This piece hangs a gripper on a desk robot's forearm, and a rod on its lever keeps it level. From the wrist axis and the arm's middle plane: the forearm's end, 10 mm thick and 18 mm high, carries a 6 mm tube reaching 11.55 mm to the near side and 17.05 mm to the far side; the rod's sleeve (6.04 mm spigot, M4 screw) sits 20.2 mm forward and 31 mm up, on a face 10.5 mm to the far side. Two jaws hang 30 mm below the axis on 5.04 mm spigots, 20 mm forward and 13.5 mm either side, and a servo on an 8 mm plate stands 20 mm below the axis with its shaft 58.2 mm forward, where a 30 mm pinion, with only 7 of its 18 teeth and 23.25 mm across elsewhere, drives a 57 mm sector about the far jaw's pivot, both 7.5 mm thick and above the jaws' level; each jaw opens by 40°; the servo's 20 mm horn reaches down into the palm, and its four M3 screws stand 14 mm ahead of the shaft and 34 mm behind it, 5 mm either side, the front two through the palm as well, the back two with their 5.7 mm heads under the plate; the load is 150 g at 111 mm plus a 140 g gripper, 30 a year.

Fork, lever and palm are one PLA print, palm down, so the level that the rod sets reaches the gripper without a joint between.

The fork's eyes are 6.05 mm and spread over 28.5 mm, which resists sideways tilt. The far cheek is only 5 mm thick, so a 13 mm boss lengthens its eye to 11.5 mm.

Load and gripper turn the wrist with about 0.22 N m. On the 37 mm lever that is 6 N when the rod is square to it, so a 20 mm wide lever is ample. The boss behind its pivot takes the sunk screw head.

The palm is 37 mm wide and 10 mm thick. The gears run in a pocket 8 mm deep from below, 0.5 mm clear above and 0.7 mm round their tips. The 2 mm of ceiling left is backed by the servo's plate. The front screws' 5.6 mm heads hang into the pocket 14.9 mm from the shaft; the pinion's teeth never come round to them, and its bare side, 11.6 mm in radius, passes them by 0.4 mm. An 11 mm post stays standing in the pocket round the far jaw's pivot.

CAD program (CadQuery, mm):

```python
"""Wrist."""

import cadquery as cq
from math import acos, atan2, cos, degrees, radians, sin, sqrt

LEVER_L, LEVER_ANGLE = 37, 123  # from the wrist's axis to the rod's pivot; the angle counts from +x toward +z, and forward is -x
LEAD_IN = 0.4
GAP = 0.5  # between links that pass each other
RUN = 0.05
M3_HOLE, M4_HOLE = 3.4, 4.4
HEAD_WELL_D = 6  # round the head of an M3 or 2.9 screw
EYE_D = 6
SPIGOT_SEAT = 3.5
TUBE_D = 6
TUBE_EYE = TUBE_D + RUN
SERVO_MID = 10  # from the shaft to the middle of the case
EAR_PITCH = 48
EAR_ROW = 10
HORN_D = 20
FOREARM_T = 10
CHEEK_T = 6
PLATE_T = 5
INNER_Y = FOREARM_T / 2 + GAP
PLATE_Y = INNER_Y + PLATE_T
NEAR_CHEEK_Y = -INNER_Y - CHEEK_T
FAR_CHEEK_Y = PLATE_Y + GAP + CHEEK_T
WRIST_R, WRIST_FRONT, WRIST_HEEL, WRIST_BLEND = 10.5, -13, 7, 2
WRIST_BOSS_D = 13  # lengthens the far cheek's eye
LEVER_W, LEVER_BOSS_D, LEVER_BOSS_Y, LEVER_BOSS_EDGE, LEVER_SCREW_Y = 20, 16, -10, 1.5, -6
PALM_Z, PALM_T, PALM_W, PALM_FRONT, PALM_R = -30, 10, 37, -78, 11
MODULE = 1.5
JAW_TEETH, PINION_TEETH, SECTOR_TEETH = 18, 18, 36
SECTOR_SPAN = (-1, 4)
JAW_X, JAW_Y = -20, MODULE * JAW_TEETH / 2
PINION_REACH = sqrt((MODULE * (PINION_TEETH + SECTOR_TEETH) / 2) ** 2 - JAW_Y**2)
PINION_X = JAW_X - PINION_REACH
MESH_ANGLE = 180 + degrees(atan2(JAW_Y, PINION_REACH))  # from the far jaw's pivot to the pinion
JAW_SWING = 40
GEAR_T = 7.5
GEAR_ROOM = 0.7
PIVOT_BOSS_R = 5.5
SECTOR_BACK = 175
POCKET_Z = PALM_Z + GEAR_T + GAP
JAW_EYE_D = 5


def polar(r, angle, start=(0, 0)):
    return (start[0] + r * cos(radians(angle)), start[1] + r * sin(radians(angle)))


EAR_HOLES = [(SERVO_MID + i * EAR_PITCH / 2, j * EAR_ROW / 2) for i in (-1, 1) for j in (-1, 1)]


def layer(y):
    """The side view's plane at y; its normal points to -y."""
    return cq.Workplane("XZ", origin=(0, y, 0))


def rims(body, d):
    """The circular edges of that diameter."""
    return body.edges("%CIRCLE").filter(lambda e: abs(2 * e.radius() - d) < 1e-4)


def taper(plane, a, ra, b, rb, along, turn):
    """Two circles and the straight flanks that touch both."""
    return (
        plane.moveTo(*polar(ra, along + turn, a))
        .threePointArc(polar(-ra, along, a), polar(ra, along - turn, a))
        .lineTo(*polar(rb, along - turn, b))
        .threePointArc(polar(rb, along, b), polar(rb, along + turn, b))
        .close()
    )


lever, palm_top, far_pivot = polar(LEVER_L, LEVER_ANGLE), PALM_Z + PALM_T, (JAW_X, JAW_Y)
sweep = (SECTOR_BACK - JAW_SWING - 3, MESH_ANGLE + (SECTOR_SPAN[1] + 1.2) * 360 / SECTOR_TEETH)
sector_r = MODULE * (SECTOR_TEETH / 2 + 1) + GEAR_ROOM

# Palm
wrist = (
    cq.Workplane("XY", origin=(PALM_FRONT, 0, PALM_Z))
    .box(WRIST_FRONT - PALM_FRONT, PALM_W, PALM_T, centered=(False, True, False))
    .edges("|Z and <X")
    .fillet(PALM_R)
    .edges("|Z and >X")
    .fillet(5)
)
wrist = wrist.union(
    cq.Workplane("XY", origin=(WRIST_FRONT, NEAR_CHEEK_Y, PALM_Z)).box(
        WRIST_R - WRIST_FRONT, PLATE_Y - NEAR_CHEEK_Y, PALM_T, centered=False
    )
)

# Near cheek, blended into the palm
near_cheek = (
    layer(-INNER_Y)
    .moveTo(-WRIST_R, palm_top)
    .lineTo(WRIST_R, palm_top)
    .lineTo(WRIST_R, 0)
    .threePointArc((0, WRIST_R), (-WRIST_R, 0))
    .close()
    .extrude(CHEEK_T)
)
wrist = (
    wrist.union(near_cheek)
    .edges("|Y")
    .edges(cq.selectors.NearestToPointSelector((-WRIST_R, -INNER_Y - CHEEK_T / 2, palm_top)))
    .fillet(WRIST_BLEND)
)

# Far cheek with the levelling lever and its boss
far_cheek = (
    layer(PLATE_Y)
    .polyline([(WRIST_FRONT, palm_top), (WRIST_R, palm_top), (WRIST_R, 0), (0, 0), (WRIST_FRONT, LEVER_W / 4)])
    .close()
    .extrude(PLATE_T)
)
turn = degrees(acos((WRIST_R - LEVER_W / 2) / LEVER_L))
lever_plate = taper(layer(PLATE_Y), (0, 0), WRIST_R, lever, LEVER_W / 2, LEVER_ANGLE, turn).extrude(PLATE_T)
wrist_boss = layer(FAR_CHEEK_Y).circle(WRIST_BOSS_D / 2).extrude(FAR_CHEEK_Y - PLATE_Y)
lever_boss = layer(INNER_Y).pushPoints([lever]).circle(LEVER_BOSS_D / 2).extrude(INNER_Y - LEVER_BOSS_Y)
wrist = wrist.union(far_cheek.union(lever_plate)).union(wrist_boss).union(lever_boss)
wrist = rims(wrist, LEVER_BOSS_D).fillet(LEVER_BOSS_EDGE)
wrist = wrist.edges("|Y").edges(">X").edges("<Z").chamfer(WRIST_HEEL)
wrist = wrist.copyWorkplane(layer(NEAR_CHEEK_Y)).pushPoints([(0, 0)]).hole(TUBE_EYE)
wrist = (
    wrist.copyWorkplane(layer(LEVER_BOSS_Y))
    .pushPoints([lever])
    .cboreHole(M4_HOLE, 8.5, LEVER_SCREW_Y - LEVER_BOSS_Y)
)
wrist = wrist.cut(layer(PLATE_Y).pushPoints([lever]).circle(EYE_D / 2).extrude(SPIGOT_SEAT))
wrist = rims(wrist, TUBE_EYE).add(rims(wrist, EYE_D).edges(">Y")).chamfer(LEAD_IN)

# Pocket for the pinion and the far jaw's sector, open toward the far side
sector_room = (
    cq.Workplane("XY", origin=(0, 0, PALM_Z))
    .moveTo(*polar(PIVOT_BOSS_R, sweep[0], far_pivot))
    .threePointArc(polar(PIVOT_BOSS_R, sum(sweep) / 2, far_pivot), polar(PIVOT_BOSS_R, sweep[1], far_pivot))
    .lineTo(*polar(sector_r, sweep[1], far_pivot))
    .threePointArc(polar(sector_r, sum(sweep) / 2, far_pivot), polar(sector_r, sweep[0], far_pivot))
    .close()
    .extrude(POCKET_Z - PALM_Z)
)
pinion_room = (
    cq.Workplane("XY", origin=(PINION_X, 0, PALM_Z))
    .circle(MODULE * (PINION_TEETH / 2 + 1) + GEAR_ROOM)
    .extrude(POCKET_Z - PALM_Z)
)
wrist = wrist.cut(sector_room.union(pinion_room))

# From below: the horn's well, the jaws' pivots, the servo's sunk front screws, and wells that locate the heads of its back ones
wrist = (
    wrist.copyWorkplane(cq.Workplane(cq.Plane((PINION_X, 0, PALM_Z), (1, 0, 0), (0, 0, -1))))
    .pushPoints([(0, 0)])
    .hole(HORN_D + 2 * GAP, PALM_T)
    .pushPoints(EAR_HOLES[:2])
    .cboreHole(M3_HOLE, HEAD_WELL_D, POCKET_Z - PALM_Z, PALM_T)
    .pushPoints(EAR_HOLES[2:])
    .hole(HEAD_WELL_D, PALM_T)
    .copyWorkplane(cq.Workplane(cq.Plane((0, 0, PALM_Z), (1, 0, 0), (0, 0, -1))))
    .pushPoints([(JAW_X, -JAW_Y), far_pivot])
    .hole(JAW_EYE_D, PALM_T)
)
wrist = rims(wrist, JAW_EYE_D).edges("<Z").chamfer(LEAD_IN)

result = wrist
```
